This is the back half of a drone's tilting camera housing, and it carries the tilt servo. Sizes are in mm from the tilt axis at the camera's middle. It joins the front half on a plane 6.5 ahead of the axis, where the outline is 12.7 half-wide at 14.2 up, 13 at 2.5 down and 10 at 14.2 down. Two screw bosses of the front end there, 9.5 to each side and 8 up. The servo, 14.5 x 6.2 x 13.4, lies across with its output on the axis to the left; its case spans 6.5 right to 8 left, and 3.1 up to 10.3 down. A rib of the front half, 9.8 down, stops 0.1 ahead of the case. Fixed 6 mm journals enter from both sides. Through 90° of tilt it must clear bracket legs 13.5 to each side, mounts 15 above the axis and a wall 15.7 behind. The servo peaks at 15 N mm, and two leads leave at the upper rear. Low mass; 100,000 a year.

As the housing turns under mounts only 15 mm from the axis, its back is a drum of 14 mm radius about that axis. The gap then stays at about 1 mm at every angle.

The part is moulded in ABS with a 0.9 mm wall, drawn backward, with one slide for each 6.15 mm bearing hole. Ribs rather than solid walls form the servo's nest, with about 0.1 mm at the case's ends; together with the front half's rib they hold it against the 15 N mm that it turns the camera with. The seat's corners stay square so that the case lies flat.

The screws go in from behind through deep 3.1 mm wells and bear on 1 mm of material at the joint, so short ones reach the front's bosses. A 10 x 3.4 mm opening in the upper rear lets the leads out.

CAD program (CadQuery, mm):

```python
"""Camera rear."""

from math import radians, tan
import cadquery as cq

AFT = (0, 1, 0)
SIDES = (1, -1)  # left, right
SMALL_WALL = 0.9
DRAFT = 0.7
TIGHT_COVE = 0.5
SMALL_CLEAR = 1.6
SMALL_SINK = 3.1
SERVO_L, SERVO_W, SERVO_H = 13.4, 6.2, 14.5
CAMERA_R = 14
CAMERA_SPLIT = -6.5
CAMERA_ROW = ((12.7, 14.2), (13, -2.5), (10, -14.2))
CAMERA_SCREW, TILT_SERVO_X, JOURNAL_D = (9.5, 8), 8, 6


def peg(at, d, length, way, draft=0):
    """A round boss that is d across at its start and narrows by the draft along its way."""
    at, way = cq.Vector(*at), cq.Vector(*way)
    if not draft:
        return cq.Solid.makeCylinder(d / 2, length, at, way)
    end = d / 2 - length * tan(radians(draft))
    return cq.Solid.makeCone(d / 2, end, length, at, way)


def slab(at, width, height, length, draft):
    """A block that runs aft from the middle of its front, narrowing by the draft."""
    slope = 2 * length * tan(radians(draft))
    return (
        cq.Workplane("ZX", origin=at)
        .rect(height, width)
        .workplane(offset=length)
        .rect(height - slope, width - slope)
        .loft()
    )


def inside_corners(body):
    """The edges at which two faces of the piece meet in a sharp hollow."""
    solid = body.solids().val()
    corners = []
    for edge in solid.Edges():
        faces = edge.ancestors(solid, "Face").Faces()
        if len(faces) != 2:
            continue
        middle = edge.positionAt(0.5)
        a, b = [face.normalAt(middle) for face in faces]
        if a.cross(b).Length > 0.6 and solid.isInside(middle + (a - b) * 0.01):
            corners.append(edge)
    return corners


def camera_outline(inset=0):
    """The cross-section, as z and x."""
    (wt, zt), (wm, zm), (wb, zb) = CAMERA_ROW
    half = [(zt - inset, wt - inset), (zm, wm - inset), (zb + inset, wb - inset)]
    points = [*half, *[(z, -x) for z, x in reversed(half)]]
    return cq.Sketch().polygon([*points, points[0]]).vertices().fillet(2.4 - inset)


def camera_drum(inset=0):
    """The camera's rear: round about the tilt axis, so that it clears the mounts above."""
    r = CAMERA_R - inset
    prism = (
        cq.Workplane("ZX", origin=(0, CAMERA_SPLIT, 0))
        .placeSketch(camera_outline(inset))
        .extrude(CAMERA_R + 1 - CAMERA_SPLIT, taper=DRAFT)
    )
    return (
        cq.Workplane("YZ", origin=(-15, 0, 0))
        .moveTo(0, r)
        .lineTo(CAMERA_SPLIT, r + 0.15)
        .lineTo(CAMERA_SPLIT, -r - 0.15)
        .lineTo(0, -r)
        .threePointArc((r, 0), (0, r))
        .close()
        .extrude(30)
        .intersect(prism)
    )


def camera_rear_room():
    x, z = (TILT_SERVO_X - SERVO_H - 0.12, TILT_SERVO_X + 0.12), (SERVO_W / 2 - SERVO_L - 0.12, SERVO_W / 2 + 0.12)
    room = camera_drum(SMALL_WALL)
    for s in SIDES:
        room = room.cut(peg((s * CAMERA_SCREW[0], CAMERA_SPLIT, CAMERA_SCREW[1]), SMALL_SINK + 2, 20, AFT, -0.5))
        middle = s * (CAMERA_SCREW[0] + 14) / 2
        room = room.cut(
            slab((middle, CAMERA_SPLIT, CAMERA_SCREW[1]), 14 - CAMERA_SCREW[0], SMALL_SINK + 1.8, 20, -0.5)
        )
    # the servo's nest: a rib under each end and one down the middle
    for y in (z[0] + 1.5, z[1] - 1.5):
        room = room.cut(slab((0, -1, y), 28 if y < 0 else 7, 1.1, 15, -0.5))
    top = z[1] + 1.3
    room = room.cut(slab((0, -1, (top - 15) / 2), 1.1, top + 15, 15, -0.5))
    servo = slab((sum(x) / 2, -2, sum(z) / 2), x[1] - x[0], z[1] - z[0], SERVO_W / 2 + 2.1, 0.5)
    return room.union(servo)


shell = camera_drum().cut(camera_rear_room())
for s in SIDES:
    shell = shell.cut(peg((s * 10, 0, 0), JOURNAL_D + 0.15, 5, (s, 0, 0)))
    shell = shell.cut(peg((s * CAMERA_SCREW[0], CAMERA_SPLIT + 1, CAMERA_SCREW[1]), SMALL_SINK, 20, AFT, -0.5))
    shell = shell.cut(peg((s * CAMERA_SCREW[0], CAMERA_SPLIT, CAMERA_SCREW[1]), SMALL_CLEAR, 2, AFT))

# the leads leave here
grow = 7 * tan(radians(DRAFT))
leads = cq.Sketch().rect(3.4, 10).vertices().fillet(0.6)
leads_end = cq.Sketch().rect(3.4 + 2 * grow, 10 + 2 * grow).vertices().fillet(0.6 + grow)
shell = shell.cut(
    cq.Workplane("ZX", origin=(0, 8, 7.6))
    .placeSketch(leads, leads_end.moved(cq.Location(cq.Vector(0, 0, 7))))
    .loft()
)


def is_cove(edge):
    middle = edge.positionAt(0.5)
    seat = abs(middle.y - SERVO_W / 2 - 0.1) < 0.01  # stays square for the servo's case
    return CAMERA_SPLIT + 1.5 <= middle.y <= CAMERA_R and middle.z < CAMERA_SCREW[1] + 2 and not seat


shell = shell.newObject([edge for edge in inside_corners(shell) if is_cove(edge)]).fillet(TIGHT_COVE)
longest = sorted(inside_corners(shell), key=lambda edge: edge.Length())[-2:]
shell = shell.newObject(longest).fillet(TIGHT_COVE)  # above the screws' bosses

result = shell
```
